A fitter tightens this nut by hand to hold a solenoid coil on its core, and slackens it to change the coil. Datum: the coil's outer face; z outward.

- Core: M8 × 0.75 thread, ending at z = 7.5. Pilot air leaves through a hole in its end and must reach the open with the nut tight.
- Threaded brass insert, 8 mm long, tapering from 10 mm at the coil side to 9.8 mm, knurled.
- Wave washer between nut and coil: 16 mm outside, 8.4 mm bore, 0.5 mm thick when flat.
- The coil is 22 mm wide; don't stand out beyond it.
- 100 N sideways from a leaning hand; a dusty hall, up to 60 °C plus the coil's heat.
- 20,000 a year, at low cost.

Since the brass insert carries the thread, the nut itself can be a simple moulding in PA6-GF30, which stands the coil's warmth. Cores form its whole inside from the coil's side, so the visible end stays closed.

The grip is 20.2 mm across with twelve flutes, 0.7 mm deep, and a 20.6 mm rim meets the coil. Both lie within the coil's 22 mm.

A recess, 16.6 mm wide and 0.6 mm deep, keeps the washer centred. Behind it the insert's seat tapers like the insert and is 0.08 mm tighter. Round the seat, pockets between six 1.1 mm ribs save material and keep the walls even.

The inner floor lies at 9.6 mm, 2.1 mm beyond the core's end, so air can leave the hole. It returns through a 1.4 mm slit beside the insert and escapes by a notch in the rim, 1.4 × 1.6 mm, which stays open when the nut is tight.

The part in FreeCAD (millimetres):

```python
"""Coil nut."""

import FreeCAD as App
import Part
from FreeCAD import Vector
from math import asin, cos, degrees, radians, sin, tan

RIB = 1.4
CORNER = 0.7
ROOT = 0.45
CORE_DRAFT = 0.7
NUT_L, NUT_D, NUT_RIM_D, NUT_RIM_L = 11, 20.2, 20.6, 2
NUT_FLUTES, NUT_FLUTE_R, NUT_FLUTE_DEPTH = 12, 4, 0.7
INSERT_D = 10
INSERT_L = 8
INSERT_FIT = 0.08
INSERT_TIP = INSERT_D - 2 * INSERT_L * tan(radians(CORE_DRAFT))
NUT_FLOOR, NUT_HOLLOW_D, NUT_RIB, NUT_VENT, NUT_VENT_H = NUT_L - RIB, 16, 1.1, 1.4, 1.6
WASHER_BORE = 8.4
WASHER_D = 16
WASHER_GAP = 0.6

ORIGIN = Vector(0, 0, 0)
Z_AXIS = Vector(0, 0, 1)


def cored(d, depth):
    """A moulded hole, d across at its floor and wider at its mouth."""
    mouth_r = d / 2 + depth * tan(radians(CORE_DRAFT))
    return Part.makeCone(mouth_r, d / 2, depth)


def polar(centre, r, angle):
    """The point at r and angle (in degrees) from centre."""
    return centre + Vector(r * cos(radians(angle)), r * sin(radians(angle)), 0)


def core_outline(inset, z):
    """Outline of one pocket between two ribs, centred on +X and drawn in by inset."""
    axis = Vector(0, 0, z)
    outer_r = NUT_HOLLOW_D / 2
    inner_r = INSERT_D / 2 + RIB
    outer_c = outer_r - CORNER
    inner_c = inner_r + CORNER
    outer_a = 30 - degrees(asin((NUT_RIB / 2 + CORNER) / outer_c))
    inner_a = 30 - degrees(asin((NUT_RIB / 2 + CORNER) / inner_c))

    # centre radius, centre angle, start and end direction of each corner
    corners = []
    for r, angle, start, end in (
        (outer_c, outer_a, outer_a, 120),
        (inner_c, inner_a, 120, 180 + inner_a),
        (inner_c, -inner_a, 180 - inner_a, 240),
        (outer_c, -outer_a, 240, 360 - outer_a),
    ):
        centre = polar(axis, r, angle)
        corners.append([polar(centre, CORNER - inset, a) for a in (start, (start + end) / 2, end)])

    c1, c2, c3, c4 = corners
    curves = [
        Part.Arc(*c1),
        Part.LineSegment(c1[2], c2[0]),
        Part.Arc(*c2),
        Part.Arc(c2[2], Vector(inner_r + inset, 0, z), c3[0]),
        Part.Arc(*c3),
        Part.LineSegment(c3[2], c4[0]),
        Part.Arc(*c4),
        Part.Arc(c4[2], Vector(outer_r - inset, 0, z), c1[0]),
    ]
    return Part.Wire([c.toShape() for c in curves])


# rim and grip have draft
rim_r = NUT_RIM_D / 2
rim = Part.makeCone(rim_r, rim_r - NUT_RIM_L * tan(radians(2 * CORE_DRAFT)), NUT_RIM_L)

grip_l = NUT_L - NUT_RIM_L
grip_inset = grip_l * tan(radians(CORE_DRAFT))
grip_base = Vector(0, 0, NUT_RIM_L)
grip = Part.makeCone(NUT_D / 2, NUT_D / 2 - grip_inset, grip_l, grip_base)
flutes = []
for i in range(NUT_FLUTES):
    centre = polar(grip_base, NUT_D / 2 - NUT_FLUTE_DEPTH + NUT_FLUTE_R, (i + 0.5) * 360 / NUT_FLUTES)
    flutes.append(Part.makeCone(NUT_FLUTE_R, NUT_FLUTE_R + grip_inset, grip_l, centre))
nut = rim.fuse(grip.cut(flutes))

# Pockets, with draft and a radius at the floor
inset = NUT_FLOOR * tan(radians(CORE_DRAFT))
core = Part.makeLoft([core_outline(0, 0), core_outline(inset, NUT_FLOOR)], True, True)
floor_edges = [e for e in core.Edges if all(v.Z > NUT_FLOOR - 0.01 for v in e.Vertexes)]
core = core.makeFillet(ROOT, floor_edges)
for i in range(6):
    pocket = core.copy()
    pocket.rotate(ORIGIN, Z_AXIS, 30 + 60 * i)
    nut = nut.cut(pocket)
for d, depth in ((WASHER_D + 0.6, WASHER_GAP), (INSERT_TIP - INSERT_FIT, WASHER_GAP + INSERT_L), (WASHER_BORE, NUT_FLOOR)):
    nut = nut.cut(cored(d, depth))

# The pilot air leaves through a slit beside the insert and a notch in the rim
slit_l = NUT_HOLLOW_D / 2 - CORNER
slit = Part.makeWedge(
    -NUT_VENT / 2, 0, 0, inset, -NUT_VENT / 2 + inset,
    NUT_VENT / 2, NUT_FLOOR, slit_l, slit_l - inset, NUT_VENT / 2 - inset,
)
slit.rotate(ORIGIN, Vector(1, 0, 0), 90)
nut = nut.cut(slit)
nut = nut.cut(Part.makeBox(NUT_VENT, NUT_D, NUT_VENT_H, Vector(-NUT_VENT / 2, -NUT_D, 0)))

result = nut.removeSplitter()
Part.show(result)
```
